- Bottom plate of a bench press frame. It ties a column to two arms that point 40° left and right of straight ahead, and forms the underside of both arms.
- Datum: column axis, y to the rear.
- Column: tube of 133 mm outside, 125 inside. An M12 screw with a 64 mm washer is fitted up through it from below.
- Each arm: two upright plates, 89 mm over their outsides, 62 mm high, closed on top, ending at radius 360.
- An upright rear plate, 182 mm wide, stands at y = 112 to 117; two gussets behind it at x = ±45 to ±50.
- Rubber feet, 32 mm across with M8 studs: on each arm's centreline at radius 380, and at (±100, 155).
- Two M8 bolts hold the press to the bench, behind the rear plate.
- Rating plate 88 x 66, rivets 3.2 mm on 78 x 56, in front between the arms.
- Load: 2,490 N down on one arm at radius 376, which is 771 N m at the column; machine mass 62 kg.
- Indoor workshop; 150 a year.

The plate is a flange, a footprint and a weld base at once, so one flat piece does it: 4 mm S235, laser cut, with only the small rivet holes drilled, welded into the frame and powder coated with it.

As the arm's lower flange it carries at most 771 N m / 0.062 m = 12.4 kN. Over 107 x 4 mm that is 29 MPa, even if the side plates help nothing.

Each toe reaches 49 mm to the outside of the arm's centreline and 58 mm to the inside. That leaves a ledge for a fillet weld beside both arm plates. The toes end at radius 397 and the rear is 232 mm wide, so the plate covers its feet fully.

The 90 mm centre hole lets the 64 mm washer and a hexagon key through. Foot holes are 8.5 mm. The 9 mm bench holes at (±72, 140) lie between gusset and rear foot, where a washer clears both. The rating plate's holes centre on y = -170, behind the front edge at -216.

The model, in CadQuery:

```python
"""Base plate."""

from math import cos, radians, sin
import cadquery as cq

STATION_ANGLE = 40
SIDES = (1, -1)
FOOT_R = 380
REAR_FOOT, BENCH_BOLT = (100, 155), (72, 140)
BASE_T = 4
TOE_R, TOE_OUTER, TOE_INNER, BASE_FRONT = 397, 49, 58, -216
BASE_WAIST_R, BASE_HIP = 92, 97
BASE_REAR, BASE_HOLE = [(116, 140, 15), (116, 178, 20)], 90
PLATE_T = 5
BEAM_Y = 112
BEAM_BACK = BEAM_Y + PLATE_T
RATING_Y = -170
RATING_PITCH = (78, 56)


def turned(point, angle):
    c, s = cos(radians(angle)), sin(radians(angle))
    return (point[0] * c - point[1] * s, point[0] * s + point[1] * c, *point[2:])


def both(point):
    return [(s * point[0], point[1]) for s in SIDES]


def foot_places():
    return [turned((0, -FOOT_R), s * STATION_ANGLE) for s in SIDES] + both(REAR_FOOT)


a = radians(STATION_ANGLE)
crotch_r = (-BASE_FRONT - TOE_INNER * sin(a)) / cos(a)
arm = [(-TOE_INNER, -crotch_r, 30), (-TOE_INNER, -TOE_R, 20), (TOE_OUTER, -TOE_R, 20), (TOE_OUTER, -BASE_WAIST_R, 30)]

# corners (x, y, radius) of the +x half
half = [*[turned(p, STATION_ANGLE) for p in arm], (BASE_HIP, BEAM_BACK + PLATE_T, 15), *BASE_REAR]
points = [(x, y) for x, y, r in half] + [(-x, y) for x, y, r in reversed(half)]

plate = cq.Workplane("XY").polyline(points).close().extrude(BASE_T)
for x, y, r in half:
    for corner in both((x, y)):
        plate = plate.edges(cq.selectors.NearestToPointSelector((*corner, BASE_T / 2))).fillet(r)

plate = (
    plate.faces(">Z")
    .workplane(origin=(0, 0, BASE_T))
    .pushPoints(foot_places())
    .hole(8.5)
    .pushPoints(both(BENCH_BOLT))
    .hole(9)  # for M8 bolts through the bench
    .pushPoints([(0, 0)])
    .hole(BASE_HOLE)  # lets the column's M12 screw and its washer through
    .center(0, RATING_Y)
    .rarray(*RATING_PITCH, 2, 2)
    .hole(3.4)
)

result = plate
```
